- Job: ties two cross members of a docking station's steel floor frame together and carries the motor that raises its landing deck.
- Cross members: 50 mm square tubes, parallel, their facing sides 694 mm apart. Tops and undersides must be flush, because floor sheets lie below and chains run above.
- Motor mount: stands on top, its centre 223 mm from the first cross member's face.
- Load: motor and gearbox weigh 5 kg. At worst one chain pulls 270 N nearly square across, up to 68 mm above the top.
- Everything is joined permanently, then oven coated. Outdoors, under cover.
- Ten a year.

The pull rolls this member as well as bending it, so a closed section is right. I use S235 square tube, 50 × 50 × 2 mm, the same as the cross members. That makes top and bottom flush without packing.

The sideways part of the pull, 250 N, acts 93 mm above the tube's middle: 23 N m. The nearer end takes about two thirds of it, 16 N m. Shear in the wall is 16,000 / (2 × 48² × 2) ≈ 1.7 MPa, so stiffness and welding set the wall, not strength.

The tube is sawn square to 694 mm and welded between the cross members. That closes both ends, so one 4.9 mm hole in the middle of the underside vents it in the coating oven. The motor mount is welded straight on top and needs no holes.

CAD program (build123d, mm):

```python
"""Spine."""

import math
from collections import namedtuple
from build123d import *

BASE = 50
BASE_TUBE = {"type": "box", "w": BASE, "h": BASE, "wall": 2, "r": 4}
REAR_CROSS_X = 1075
RIVET_HOLE = 4.9
Chain = namedtuple("Chain", "pitch roller inside plate height pin width")
CHAIN_08B = Chain(12.7, 8.51, 7.75, 3, 11.8, 4.5, 17)
DECK_X = -50
SIDE_SPAN = 60 * CHAIN_08B.pitch
SCREW_X = SIDE_SPAN / 2
Bore = namedtuple("Bore", "at along d depth tap blind sink pitch", defaults=(False, False, 0, None))
Stock = namedtuple("Stock", "section length holes mitre", defaults=((), 0))
COARSE = {3: 0.5, 4: 0.7, 5: 0.8, 6: 1, 8: 1.25, 10: 1.5, 12: 1.75, 16: 2}
CUT = Mode.SUBTRACT
BOTH = (-1, 1)


def pitch_of(hole):
    return hole.pitch or COARSE[hole.d]


def drill(holes):
    """Drilled, tapped and countersunk holes. A blind thread is drilled three pitches deeper, to a point."""
    tools = []
    for hole in holes:
        plane = Plane(origin=hole.at, z_dir=hole.along)
        tools.append(Solid.make_cylinder(hole.d / 2, hole.depth, plane))
        if hole.blind:
            core, deep = (hole.d - pitch_of(hole)) / 2, hole.depth + 3 * pitch_of(hole)
            tools += [Solid.make_cylinder(core, deep, plane), Solid.make_cone(core, 0, 0.6 * core, plane.offset(deep))]
        if hole.sink:
            tools.append(Solid.make_cone(hole.sink / 2, 0, hole.sink / 2, plane))
    if tools:
        add(tools, mode=CUT)


def cross_section(section):
    with BuildSketch() as cut:
        kind, wall = section["type"], section.get("wall")
        if kind == "box":
            RectangleRounded(section["w"], section["h"], section["r"])
            RectangleRounded(section["w"] - 2 * wall, section["h"] - 2 * wall, section["r"] - wall, mode=CUT)
        elif kind == "rect":
            Rectangle(section["w"], section["h"])
        elif kind == "angle":
            Rectangle(section["w"], wall, align=Align.MIN)
            Rectangle(wall, section["h"], align=Align.MIN)
        elif kind == "polygon":
            Polygon(*section["outline"], align=None)
            Circle(section["core"] / 2, mode=CUT)
        else:
            Circle(section["d"] / 2)
            if wall:
                Circle(section["d"] / 2 - wall, mode=CUT)
    return cut.sketch


LIFT_CROSS_X = (DECK_X - SCREW_X, DECK_X + SCREW_X)


def deck_holes(section, xs, side, d=RIVET_HOLE):
    """Holes in a tube's top (1) or bottom (-1) wall."""
    return [Bore((x, 0, side * section["h"] / 2), (0, 0, -side), d, section["wall"]) for x in xs]


SPINE = Stock(BASE_TUBE, REAR_CROSS_X - LIFT_CROSS_X[1] - BASE, deck_holes(BASE_TUBE, [0], -1))  # vented
stock = SPINE

with BuildPart() as bar:
    extrude(Plane.YZ * cross_section(stock.section), stock.length / 2, both=True)
    for end in BOTH if stock.mitre else ():
        corner = (end * stock.length / 2, -stock.section["w"] / 2, 0)
        split(bisect_by=Plane(origin=corner, z_dir=(end, math.tan(math.radians(stock.mitre)), 0)), keep=Keep.BOTTOM)
    drill(stock.holes)

result = bar.part
```
